- Lower half of the case that holds a drone's autopilot board.
- Datum: board centre at mid-thickness; x forward, z up.
- Board: 78.6 x 46.6 x 1.6 mm, with 2.4 mm holes at (±33.5, ±18.5). A 17 mm wide tongue carries the memory card to x = 41. It needs 8 mm free below.
- Openings below z = 0: servo plugs at the rear end, 30 mm wide and 6.5 deep; card at the front end, 18 wide and 6 deep; USB plug on the right side at x = 8, 11 wide and 6 deep.
- A lid closes the case from above and clamps the board.
- Underneath, four 14 mm square foam pads at (±30, ±16).
- Neighbours leave 90 x 54 mm in plan.
- Sun and up to 40 °C; 2,000 a year.

At 2,000 a year with this much detail, moulding pays, and ASA stands the sun. The tray is 82 x 50 mm at its rim and 10.4 mm deep, with 1.4 mm walls and 1.5° of draft.

I put the rim at the board's mid-thickness. Every plug opening then starts at the rim as an open notch, so the mould needs no side slides. The notches are 31, 19.5 and 12 mm wide at the rim and 6.6 to 7 mm deep, and their flanks lean 3° so that the steel shuts off cleanly.

Four posts carry the board 8.2 mm above the floor. They are 5 mm across at the foot, with a 0.5 mm root radius. Each has a 1.8 mm pilot hole for a 2.2 mm tapping screw, 6.5 mm deep, which stops 3.1 mm short of the underside. The board has about 0.3 mm of play all round, so the screws locate it and not the walls. The flat underside takes the foam pads.

The part in build123d (millimetres):

```python
"""Autopilot tray. Here z = 0 is its underside; the brief's datum, the board's mid-thickness, lies at z = 10.4."""

import math
from build123d import *

DRAFT = 1.5
CORNERS = {"front right": (1, -1), "front left": (1, 1), "rear left": (-1, 1), "rear right": (-1, -1)}
WALL = 1.4
PILOT_D = 1.8
BOSS_D, WELL_BOSS_D, ROOT_R = 4.6, 6.8, 0.5
CASE_L = 82
CASE_W = 50
CASE_R = 6
CASE_SPLIT = 10.4
PILOT_BOARD_Z = 9.6
CASE_SCREW_PITCH = (67, 37)
CASE_PILOT_DEPTH = 6.5
RAIL_NOTCH, USB_NOTCH, CARD_NOTCH = (31, 7, 0), (12, 6.6, 2.6), (19.5, 6.6, 1.2)  # width, depth in the tray and in the lid
USB_X = 8


def four(x, y):
    return [(sx * x, sy * y) for sx, sy in CORNERS.values()]


def grid(pitch):
    return four(pitch[0] / 2, pitch[1] / 2)


def discs(spots, d, z):
    with BuildSketch(Plane.XY.offset(z)) as rounds:
        with Locations(*spots):
            Circle(d / 2)
    return rounds.sketch


def boss_roots(edges, spots, z):
    """The edges at which bosses on these spots meet a floor or roof at z."""
    return [edge for edge in edges for spot in spots
            if all(abs(p.Z - z) < 0.1 and PILOT_D < math.dist((p.X, p.Y), spot) < WELL_BOSS_D / 2 + 0.1 for p in (edge @ 0, edge @ 0.5, edge @ 1))]


CASE_SCREWS = grid(CASE_SCREW_PITCH)


def case_block(height, inset=0):
    """The case from its seam up (or down) by height, with draft and a round edge."""
    with BuildPart() as block:
        with BuildSketch(Plane.XY.offset(CASE_SPLIT)):
            RectangleRounded(CASE_L - 2 * inset, CASE_W - 2 * inset, CASE_R - inset)
        extrude(amount=height - math.copysign(inset, height), taper=DRAFT)
        fillet(block.edges().group_by(Axis.Z)[-1 if height > 0 else 0], 1.5 * WALL - inset)
    return block.part


def case_notches(side):
    """What the servo rail, the card and a Micro-B plug's grip need of the lid (side 1) or the tray (-1)."""
    with BuildPart() as notches:
        for wall, at, (width, *depths) in ((Plane.YZ.offset(-CASE_L / 2), 0, RAIL_NOTCH), (Plane.YZ.offset(CASE_L / 2), 0, CARD_NOTCH),
                                           (Plane.XZ.offset(CASE_W / 2), USB_X, USB_NOTCH)):
            if depth := depths[side > 0]:
                with BuildSketch(wall):
                    with Locations((at, CASE_SPLIT + side * depth / 2)):
                        Trapezoid(width, depth, 90 - 2 * DRAFT, rotation=90 - 90 * side)
                extrude(amount=2 * WALL, both=True)
    return notches.part


def autopilot_tray_skin():
    return case_block(-CASE_SPLIT)


with BuildPart() as tray:
    add(autopilot_tray_skin())
    add(case_block(-CASE_SPLIT, WALL), mode=Mode.SUBTRACT)
    extrude(discs(CASE_SCREWS, BOSS_D + 0.4, WALL), amount=PILOT_BOARD_Z - WALL, taper=DRAFT)
    fillet(boss_roots(tray.edges(), CASE_SCREWS, WALL), ROOT_R)
    extrude(discs(CASE_SCREWS, PILOT_D, PILOT_BOARD_Z), amount=-CASE_PILOT_DEPTH, taper=DRAFT / 2, mode=Mode.SUBTRACT)
    add(case_notches(-1), mode=Mode.SUBTRACT)

result = tray.part
```
